Middle layer of a small servo's case. Datum: lower seam's centre, z up, mm.

- Outside 36 x 15, corners R1; seams at z 0 and 13.1. Four M1.6 through screws on 33 x 12.
- Centre the upper cover (room 34.4 x 13.4, end radii 6.3) before shafts engage by 2.2.
- Bearing 8 x 2, underside z 10.6, at (-6, 0).
- Flanged bushes seated at z 11.7: shank 3.025 x 2 at (1.71, -1.71), 175 N radial; 2.525 x 1.3 at (6.56, 2.15).
- Wheels above them: 10 from z 13.1, 8.5 from z 12.
- Motor 12 x 13.5 below z 10.3, at (11.11, -0.58): pilot 3.48, two M1.6 threads at radius 3.75, angle 59°.
- Board 21.1 x 13, top z 6, screws M1.6 at (-9.5, -4.3) and (2, 4.3).
- Grommet neck 4.9 x 2.7 in the bearing's end, at z -0.7.
- Bright red, chip-proof. 3,000 a year.

Chip-proof bright red means dyed anodising, so the part is milled from 6061-T6; casting alloys do not take that dye.

A deck across the top carries the motor and the lower ends of the shafts. All its seats are cut from above in one clamping, which holds the gear centres. Over the motor it is 11.7 - 10.3 = 1.4 mm thick. The bush seats are reamed 0.5 mm deeper than the shanks, so the reamer's tapered tip passes beyond them. The bearing's seat has a 6.6 mm hole through its floor, so only the outer ring touches.

Two lips at the ends, 3 mm high and 0.8 mm thick, enter the upper cover with 0.03 mm play. They are taller than the 2.2 mm of shaft engagement, so they guide first.

From below come the motor's 12.1 mm bore, which leaves an end wall of 0.84 mm, and the board's room. Two posts in that room are tapped for the board screws. A 4.7 mm wide notch in the end wall squeezes the grommet.

The part in build123d (millimetres):

```python
"""Middle case. Heights here count from the underside of the bottom cover: the lower seam, z 0 in the brief, is at z 4."""

from collections import namedtuple
from math import acos, cos, radians, sin, tan
from build123d import *

def polar(radius, angle, about=(0, 0)):
    return (about[0] + radius * cos(radians(angle)), about[1] + radius * sin(radians(angle)))


LENGTH = 36
WIDTH = 15
LOWER_SEAM, UPPER_SEAM = 4, 17.1
CORNER_R = 1
OUTPUT_AT = (-6, 0)
WALL = 0.8
ROOM_R, POCKET_R = 6.3, 1.6  # the rooms' ends pass the corner screws; least inside corner
DECK_LIP_H = 3
LIP_PLAY = 0.03
LEAD_IN, SMALL_LEAD_IN = 0.3, 0.15  # the small one is on both parts of a short fit
ROOM_L, ROOM_W = LENGTH - 2 * WALL, WIDTH - 2 * WALL
LIP_X = ROOM_L / 2 - ROOM_R
SCREW_D = 1.6
SCREW_CLEAR_D = 1.7
CASE_SCREWS = (33, 12)
BOARD_TAP_DEPTH = 4.8
Mesh = namedtuple("Mesh", "module pinion wheel centres pinion_tip_d face backlash")
MESHES = (
    Mesh(0.3, 8, 28, 5.3, 3.2, 0.8, 0.04),
    Mesh(0.3, 9, 33, 6.2, 3.5, 1, 0.04),
    Mesh(0.3, 12, 30, 6.2, 4.4, 0.9, 0.04),
    Mesh(0.3, 9, 33, 6.2, 3.5, 2.1, 0.03),
    Mesh(0.4, 9, 31, 7.9, 4.7, 4, 0.025),  # at stall 2290 MPa on the flanks, at rated torque 1150
)
PRESSURE_ANGLE, SHIFT = 25, 0.5  # pinions are shifted out and topped; wheels are shifted in as far as the centres ask
FACES = [mesh.face for mesh in MESHES]
WHEEL_GAP = 0.3
TIP_ROOM = 0.15
HUB_H = 0.1
Teeth = namedtuple("Teeth", "module count shift thinning root_d tip_d")


def involute(angle):
    return tan(angle) - angle


def pinion_teeth(mesh):
    return Teeth(mesh.module, mesh.pinion, SHIFT, mesh.backlash / 2, mesh.module * (mesh.pinion + 2 * SHIFT - 2.5), mesh.pinion_tip_d)


def wheel_teeth(mesh):
    alpha, half_sum = radians(PRESSURE_ANGLE), (mesh.pinion + mesh.wheel) / 2
    working_angle = acos(mesh.module * half_sum * cos(alpha) / mesh.centres)
    shift = half_sum * (involute(working_angle) - involute(alpha)) / tan(alpha) - SHIFT
    tip_d = 2 * mesh.centres - pinion_teeth(mesh).root_d - mesh.module / 2
    return Teeth(mesh.module, mesh.wheel, shift, mesh.backlash / 2, mesh.module * (mesh.wheel + 2 * shift - 2.5), tip_d)


*WHEEL_TEETH, OUTPUT_TEETH = [wheel_teeth(mesh) for mesh in MESHES]
FRONT_BORE_D = 1.3
MAIN_BORE_D = 2.2
BUSH_FLANGE_H = 0.2
REAMER_ROOM = 0.5
MESH_ANGLES = (-12.5, 38.5, -31)
MAIN_AT = polar(MESHES[4].centres, MESH_ANGLES[0], OUTPUT_AT)  # gears 2 and 4
FRONT_AT = polar(MESHES[3].centres, MESH_ANGLES[1], MAIN_AT)  # gears 1 and 3
MOTOR_AT = polar(MESHES[0].centres, MESH_ANGLES[2], FRONT_AT)
RECESS_Z, RECESS_LOBE_W = 15.7, 4.4
WHEEL_Z = [RECESS_Z + BUSH_FLANGE_H + HUB_H + sum(FACES[:k]) + k * WHEEL_GAP for k in range(5)]
GEAR_Z = [z - HUB_H for z in WHEEL_Z[:4]]
STEP_Z = WHEEL_Z[1] - WHEEL_GAP
STEPS = ((MAIN_AT, WHEEL_TEETH[1].tip_d + 2 * TIP_ROOM), (OUTPUT_AT, 9.6))  # under wheel 2, and round the mouth of the bearing seat
DECK_Z = 13.6
MOTOR_DECK_T = 1.4
Bush = namedtuple("Bush", "at mouth into bore seat_d length flange_d flange_h")
LOWER_FRONT_BUSH = Bush(FRONT_AT, RECESS_Z, -1, FRONT_BORE_D, 2.5, 1.3, 3.2, BUSH_FLANGE_H)
LOWER_MAIN_BUSH = Bush(MAIN_AT, RECESS_Z, -1, MAIN_BORE_D, 3, 2, 3.6, GEAR_Z[1] - RECESS_Z)  # its tall head carries the journal close under gear 2
DECK_BUSHES = (LOWER_FRONT_BUSH, LOWER_MAIN_BUSH)
MOTOR_BORE_D = 12.1
PILOT_D = 3.5
MOTOR_SCREW_R = 3.75
SCREW_RECESS_W = 3.8
MOTOR_Z = RECESS_Z - MOTOR_DECK_T
MOTOR_SCREW_ANGLE = MESH_ANGLES[2] + 90
MOTOR_SCREWS = [polar(side * MOTOR_SCREW_R, MOTOR_SCREW_ANGLE, MOTOR_AT) for side in (1, -1)]
LOWER_BEARING = (5, 8, 2)
RING_RELIEF = 1.4
LOWER_BEARING_Z = 14.6
BOARD_Z = 9.2
BOARD_T = 0.8
BOARD_ROOM_END, POST_D = 4.3, 3.4
BOARD_SCREWS = [(-9.5, -4.3), (2, 4.3)]
LEAD_Z = 3.3
NOTCH = (4.7, 2.4)
GROMMET_INSIDE = 2.2
ON_BASE = (Align.CENTER, Align.CENTER, Align.MIN)


def level(z):
    return Plane.XY.offset(z)


def corners(pattern):
    return [(sx * pattern[0] / 2, sy * pattern[1] / 2) for sx, sy in ((1, 1), (-1, 1), (-1, -1), (1, -1))]


def outline(length=LENGTH):
    with BuildSketch() as plan:
        RectangleRounded(length, WIDTH, CORNER_R)
    return plan.sketch


def room(inset=0):
    with BuildSketch() as plan:
        RectangleRounded(ROOM_L - 2 * inset, ROOM_W - 2 * inset, ROOM_R - inset)
    return plan.sketch


def bay(wall_x, side, inset=0):
    """The part of the room on one side (+1 or -1) of a cross wall."""
    x = wall_x + side * inset
    with BuildSketch() as plan:
        RectangleRounded(ROOM_L - 2 * inset, ROOM_W - 2 * inset, ROOM_R - inset)
        with Locations((x + side * LENGTH / 2, 0)):
            Rectangle(LENGTH, LENGTH, mode=Mode.INTERSECT)
        fillet(plan.vertices().filter_by(lambda v: abs(v.X - x) < 1e-6), POCKET_R - inset)
    return plan.sketch


def board_room(inset=0):
    return bay(BOARD_ROOM_END, -1, inset)


def room_between_posts():
    """Above the board: one post stands on the front wall, the other in the back corner."""
    (x1, y1), (x2, y2), r = *BOARD_SCREWS, POST_D / 2
    with BuildSketch() as plan:
        add(board_room())
        with Locations((x1, y1 - WIDTH / 2)):
            SlotCenterToCenter(WIDTH, POST_D, rotation=90, mode=Mode.SUBTRACT)
        with Locations((x2 - r, y2 - r)):
            RectangleRounded(WIDTH, WIDTH, r, align=Align.MIN, mode=Mode.SUBTRACT)
        roots = [(x1 - r, -ROOM_W / 2), (x1 + r, -ROOM_W / 2), (x2 - r, ROOM_W / 2), (BOARD_ROOM_END, y2 - r)]
        fillet([plan.vertices().sort_by_distance((*root, 0))[0] for root in roots], POCKET_R)
    return plan.sketch


def deck_step():
    with BuildSketch() as plan:
        for at, diameter in STEPS:
            with Locations(at):
                Circle(diameter / 2)
    return plan.sketch


def deck_recess():
    """Room for wheel 1, the head of the main bush, the motor pinion and the heads of the motor screws."""
    with BuildSketch() as plan:
        with Locations(FRONT_AT):
            Circle(WHEEL_TEETH[0].tip_d / 2 + TIP_ROOM)
        with Locations(polar(MESHES[3].centres / 2, MESH_ANGLES[1], MAIN_AT)):
            SlotCenterToCenter(MESHES[3].centres, RECESS_LOBE_W, rotation=MESH_ANGLES[1])
        with Locations(MOTOR_AT):
            SlotCenterToCenter(2 * MOTOR_SCREW_R, SCREW_RECESS_W, rotation=MOTOR_SCREW_ANGLE)
    return plan.sketch


def deck_lips():
    with BuildSketch() as plan:
        add(room(LIP_PLAY))
        add(room(LIP_PLAY + WALL), mode=Mode.SUBTRACT)
        Rectangle(2 * LIP_X, WIDTH, mode=Mode.SUBTRACT)
    return plan.sketch


def notch():
    """The grommet's way through the end wall, across the lower seam."""
    with BuildPart() as cut:
        with Locations((-LENGTH / 2, 0, LEAD_Z)):
            Box(2 * GROMMET_INSIDE, *NOTCH)
    return cut.part


def lead_in(at, diameter, z, into, size=LEAD_IN):
    """The cone that chamfers a bore's mouth; into is +1 where the bore runs up from z."""
    with BuildPart() as cone:
        with Locations(Plane((*at, z), z_dir=(0, 0, into))):
            Cone(diameter / 2 + size, diameter / 2, size, align=ON_BASE)
    return cone.part


def bush_seat(bush):
    with BuildPart() as seat:
        with Locations(Plane((*bush.at, bush.mouth), z_dir=(0, 0, bush.into))):
            Cylinder(bush.seat_d / 2, bush.length + REAMER_ROOM, align=ON_BASE)
        add(lead_in(bush.at, bush.seat_d, bush.mouth, bush.into, SMALL_LEAD_IN))
    return seat.part


with BuildPart() as case:
    with BuildSketch(level(LOWER_SEAM)):
        add(outline())
    extrude(amount=UPPER_SEAM - LOWER_SEAM)
    # The deck: lips that centre the top case, the recess and the seats
    with BuildSketch(level(UPPER_SEAM)):
        add(deck_lips())
    extrude(amount=DECK_LIP_H)
    chamfer(case.edges().group_by(Axis.Z)[-1], LEAD_IN)
    for plan, floor in ((deck_step(), STEP_Z), (deck_recess(), RECESS_Z)):
        with BuildSketch(level(floor)):
            add(plan)
        extrude(amount=UPPER_SEAM - floor, mode=Mode.SUBTRACT)
    for at, diameter, mouth, floor in (
        (OUTPUT_AT, LOWER_BEARING[1], STEP_Z, LOWER_BEARING_Z),
        (MOTOR_AT, PILOT_D, RECESS_Z, MOTOR_Z),
        (OUTPUT_AT, LOWER_BEARING[1] - RING_RELIEF, LOWER_BEARING_Z, DECK_Z),
        *((at, SCREW_CLEAR_D, RECESS_Z, MOTOR_Z) for at in MOTOR_SCREWS),
        *((at, SCREW_CLEAR_D, UPPER_SEAM, LOWER_SEAM) for at in corners(CASE_SCREWS)),
    ):
        with Locations((*at, floor)):
            Cylinder(diameter / 2, mouth - floor, align=ON_BASE, mode=Mode.SUBTRACT)
    add(lead_in(OUTPUT_AT, LOWER_BEARING[1], STEP_Z, -1), mode=Mode.SUBTRACT)
    # The seats of the bushes are reamed right through the deck; each bush hangs on its flange, clear of motor and board
    for bush in DECK_BUSHES:
        add(bush_seat(bush), mode=Mode.SUBTRACT)
    # From below: the motor's bore and the board's room with two tapped posts
    with Locations((*MOTOR_AT, LOWER_SEAM)):
        Cylinder(MOTOR_BORE_D / 2, MOTOR_Z - LOWER_SEAM, align=ON_BASE, mode=Mode.SUBTRACT)
    add(lead_in(MOTOR_AT, MOTOR_BORE_D, LOWER_SEAM, 1), mode=Mode.SUBTRACT)
    add(lead_in(MOTOR_AT, PILOT_D, MOTOR_Z, 1, SMALL_LEAD_IN), mode=Mode.SUBTRACT)
    for plan, top in ((board_room(), BOARD_Z + BOARD_T), (room_between_posts(), DECK_Z)):
        with BuildSketch(level(LOWER_SEAM)):
            add(plan)
        extrude(amount=top - LOWER_SEAM, mode=Mode.SUBTRACT)
    with Locations([(*at, BOARD_Z + BOARD_T) for at in BOARD_SCREWS]):
        Cylinder(SCREW_D / 2, BOARD_TAP_DEPTH, align=ON_BASE, mode=Mode.SUBTRACT)
    add(notch(), mode=Mode.SUBTRACT)

result = case.part
```
